A drone's four landing-gear braces form a flat cross. This tie links two neighbouring braces so that they stay at right angles when a foot drags.
- Each brace is a 20 mm tube with an M4 screw down through it, 188 mm from the centre of the cross. The tie lies on top of both tubes.
- Tension: 500 N. Push is taken elsewhere.
- Payload hangs above, so keep it within 5 mm of height.
- Hands reach past it when fitting the tether, so no sharp ends.
- Outdoors, 120 a year.

A flat strip is enough, because the tie only has to pull. Two points 188 mm out on lines at right angles are 188 x √2 = 265.9 mm apart, and that sets the hole spacing.

I cut it by laser from 2 mm 6061 sheet, 16 mm wide. At a 4.5 mm hole 11.5 x 2 = 23 mm² remains, so 500 N gives 22 MPa. In compression it would buckle at roughly 100 N if its ends could turn, so it should not be counted on as a strut.

The ends are full half-rounds about the screw holes. They leave no corners to catch a hand, and the edges are broken all round in a deburring machine after the laser. Black anodising protects the surface.

CAD program (OpenSCAD, mm):

```openscad
// Stay. The origin is midway between its holes, not at the centre of the cross; z = 0 is the face that lies on the tubes.

$fn = 96;

SHEET = 2;
CLEAR = 4.5;  // M4
STAY_X = 188;
STAY_W = 16;
STAY_L = STAY_X * sqrt(2);

STAY_HOLES = [for (s = [-1, 1]) [0, s * STAY_L / 2]];

// Round holes in the sheet.
module holes(places, d) {
    for (p = places)
        translate(p) circle(d = d);
}

module stay() {
    linear_extrude(SHEET)
        difference() {
            hull()
                for (p = STAY_HOLES)
                    translate(p) circle(d = STAY_W);
            holes(STAY_HOLES, CLEAR);
        }
}

stay();
```
